- Ties the free rear ends of a robot body's two side plates together, and anchors the cable bundle that comes down the arm.
- Side plates: 6 mm thick, inner faces 106.6 mm apart, each with a 4.5 mm hole on the bar's axis.
- The datum is mid-way between the plates. Two flat ribbons, 12.7 mm wide, and a pair of thin leads are strapped to the bar there.
- Someone may grab the bar to lift the whole arm: 8.8 kg, so allow 90 N at mid-length.
- It must come out with a hand tool from outside the plates.
- It is used indoors, and 300 are needed a year.

Lifting the arm by the bar is the worst case. Treated as simply supported, it bends with 90 × 106.6 / 4 = 2,400 N mm. An 8 mm round bar in 6061 sees 48 MPa, so there is no need for steel.

The 8 mm also suits the ends. An M4 thread leaves 2 mm of wall round it, and the end face is wide enough to bear on the plate round its 4.5 mm hole. The threads are 13 mm deep, so an M4 x 12 screw through the 6 mm plate gets 6 mm of grip and can't bottom.

The bar is turned to length, 106.6 mm, with square faces, since these set the spacing of the plates. It has no shoulders or grooves. The ribbons lie against a plain round surface, and its edges are chamfered by 0.3 mm.

The model, in build123d:

```python
"""Tie bar."""

import math
from collections import namedtuple
from build123d import *

INCH = 25.4
PLAY = 0.1  # along a shaft
EDGE = 0.3
PITCH = {2: 0.4, 3: 0.5, 4: 0.7, 5: 0.8}
Bush = namedtuple("Bush", "bore outside length flange collar")
JOINT_BUSH = Bush(*(INCH * size for size in (3 / 8, 1 / 2, 1 / 4, 11 / 16, 1 / 16)))  # stock inch size
SHIM_T = 0.5
ARM_OUT = 51
JOINT_GAP = round(JOINT_BUSH.collar + PLAY, 1)
SET_GAP = JOINT_GAP + SHIM_T + PLAY  # leaves each joint 0.4 of end play, more than its plates and flanges stray
BODY_IN = ARM_OUT + SET_GAP
SPACER_D = 8
END_THREAD = 13


def polar(r, angle):
    return Vector(r * math.cos(math.radians(angle)), r * math.sin(math.radians(angle)))


Z = Vector(0, 0, 1)
UP = (Align.CENTER, Align.CENTER, Align.MIN)
Bore = namedtuple("Bore", "kind d at along depth through mouth")


def tap_drill(bore):
    """Diameter and full depth of the hole under a thread."""
    return bore.d - PITCH[bore.d], bore.depth + 3 * PITCH[bore.d]


def cut(bores):
    """Sinks these holes into the piece that is being built."""
    for b in bores:
        with Locations(Plane(b.at, z_dir=b.along)):
            Cylinder(b.d / 2, b.depth, align=UP, mode=Mode.SUBTRACT)
            if not b.through:
                core, depth = tap_drill(b) if b.kind == "tap" else (b.d, b.depth)
                Cylinder(core / 2, depth, align=UP, mode=Mode.SUBTRACT)
                with Locations((0, 0, depth)):
                    Cone(core / 2, 0, 0.3 * core, align=UP, mode=Mode.SUBTRACT)
            if b.mouth:
                Cone(b.mouth / 2, b.d / 2, (b.mouth - b.d) / 2, align=UP, mode=Mode.SUBTRACT)


Turned = namedtuple("Turned", "start steps bore")  # steps: (diameter, the z at which it ends); bore: 0 if solid


def outer_profile(shape):
    """(r, z) along the outside, with the ends and the outer corners chamfered; grooves for clips stay sharp."""
    points, z = [], shape.start
    sizes = [0, *(d for d, _ in shape.steps), 0]
    for k, (d, end) in enumerate(shape.steps, 1):
        r, thin = d / 2, end - z < 3
        first = sizes[k - 1] < d - 1.5 * (k > 1) and not thin and not (k > 2 and sizes[k - 2] == d)
        last = sizes[k + 1] < d - 1.5 * (k < len(shape.steps)) and not thin and not (k < len(shape.steps) - 1 and sizes[k + 2] == d)
        points += [(r - EDGE, z), (r, z + EDGE)] if first or k == 1 else [(r, z)]
        points += [(r, end - EDGE), (r - EDGE, end)] if last or k == len(shape.steps) else [(r, end)]
        z = end
    return points


def section(shape):
    """Half the section of a turned piece, to revolve about z."""
    r, low, high = shape.bore / 2, shape.start, shape.steps[-1][1]
    inside = [(r + EDGE, high), (r, high - EDGE), (r, low + EDGE), (r + EDGE, low)] if r else [(0, high), (0, low)]
    with BuildSketch(Plane.XZ) as half:
        Polygon(*outer_profile(shape), *inside, align=None)
    return half.sketch


def end_taps(d, shape, depth=END_THREAD):
    return [Bore("tap", d, Z * shape.start, Z, depth, False, d + 2 * EDGE), Bore("tap", d, Z * shape.steps[-1][1], -Z, depth, False, d + 2 * EDGE)]


TIE_BAR = Turned(-BODY_IN, [(SPACER_D, BODY_IN)], 0)
shape = TIE_BAR
bores = end_taps(4, TIE_BAR)
flats = ()

with BuildPart() as piece:
    revolve(section(shape), Axis.Z)
    for distance, angle, low, high in flats:
        with Locations(Pos(polar(distance, angle) + Z * low) * Rot(0, 0, angle)):
            Box(10, 40, high - low, align=(Align.MIN, Align.CENTER, Align.MIN), mode=Mode.SUBTRACT)
    cut(bores)

result = piece.part
```
